Two vertical guides carry the moving head of a bench boring machine. Each runs through a bought linear ball block made for a 16 mm shaft. Taking the guide's lower end as zero, the block's travel covers 112 to 237 mm. The lower 34 mm sits in a foot with a 16.05 mm bore and a floor 10 mm thick. The upper end meets the underside of a 10 mm bridge plate at 248 mm. Foot and bridge must both be drawn tight against the ends, and there is access along the axis from below and above. When someone heaves on the feed handle, each guide sees up to 40 N·m of bending. The shop is dusty, the machine makes a hundred strokes a day, and we build 800 guides a year.

Balls running on the surface would dent soft steel, so the guide is 100Cr6, induction hardened to 60 HRC about 1.5 mm deep and then ground to 16 mm. The core stays soft enough to tap.

It is a plain bar 248 mm long, with no shoulders. The foot and the bridge locate against its square ends. An M8 thread 20 mm deep in each end takes a screw along the axis, so nothing stands out beside the guide and the block can be slid on from above. Half-millimetre chamfers lead it into the block and the foot.

The tapped ends are the weakest sections. With an 8 mm hole the section modulus is 377 mm³, so 40 N·m gives 106 MPa even if the full moment reached an end. That is low for this steel.

CAD program (CadQuery, mm):

```python
"""Column."""

import cadquery as cq

M8 = 4
BREAK = 0.5
BASE_H = 32
CARRIAGE_Z = 194
BLOCK_L = 85
COLUMN_D = 16
COLUMN_TAP = 20
SEAT_FLOOR = 10
BUFFER_H = 8
BLOCK_WASHER = 3
BRIDGE_Z = CARRIAGE_Z + BLOCK_L + BLOCK_WASHER + BUFFER_H
COLUMN_L = BRIDGE_Z - BASE_H - SEAT_FLOOR


result = (
    cq.Workplane("XY")
    .circle(COLUMN_D / 2)
    .extrude(COLUMN_L)
    .faces("<Z or >Z")
    .edges()
    .chamfer(BREAK)
    .faces("<Z")
    .workplane()
    .hole(2 * M8, COLUMN_TAP)
    .faces(">Z")
    .workplane()
    .hole(2 * M8, COLUMN_TAP)
)
```
